- Short gas passage from a diffusion pump's boiler to the first block of its foreline.
- Distances are from the pump's vertical axis, along the foreline's horizontal centreline.
- Boiler shell: upright 304L tube, 88.9 mm outside and 84.9 mm inside, with a 20.3 mm cross hole. Until the pump is closed, its inside can be reached through an 85 mm mouth above.
- Foreline block, 304L: face at 56.3 mm, with a 20.3 mm socket 2 mm deep round a 17 mm passage.
- An ejector nozzle blows gas into the passage. Its mouth is 10 mm wide and ends at 38.5 mm.
- The jet stack lifts out upward for cleaning. Its widest part, 79 mm across, passes the inner end of the passage.
- Both joints must be helium tight. Vacuum and hot silicone oil inside, atmosphere outside.
- 400 pieces a year.

A plain piece of 20 × 1.5 mm stock tube is enough here, sawn square to 17.3 mm and tumbled to remove the burrs. It is 304L because it is welded to 304L at both ends. The atmosphere stresses its wall with only 0.1 × 10 / 1.5 = 0.7 MPa.

The inner end is the one real choice, and it lies 41 mm from the axis. The shell's inside is curved: it is 42.45 mm out at the top and bottom of the hole, but √(42.45² − 10²) = 41.26 mm at its sides. A square end at 41 mm therefore stands proud all round, by 0.25 to 1.45 mm. It can be welded from inside without cutting the tube to a saddle shape.

Further in, it would take room from the jet stack, which now passes with 1.5 mm to spare. The outer end reaches the bottom of the block's socket. The 17 mm bore continues the block's passage without a step and leaves 3.5 mm round the ejector's mouth.

The model, in OpenSCAD:

```openscad
// Stub. Drawn upright: z = 0 is its inner end, 41 mm from the pump's axis, and z runs outward along the foreline's centreline.

$fn = 96;

pipe_d = 20;
pipe_wall = 1.5;
block = 25.4;
riser_x = 69;
socket = 2;
stub_x = 41;
pipe_bore = pipe_d - 2 * pipe_wall;
stub_l = riser_x - block / 2 + socket - stub_x;

eps = 0.01;

difference() {
    cylinder(d = pipe_d, h = stub_l);
    translate([0, 0, -eps])
        cylinder(d = pipe_bore, h = stub_l + 2 * eps);
}
```
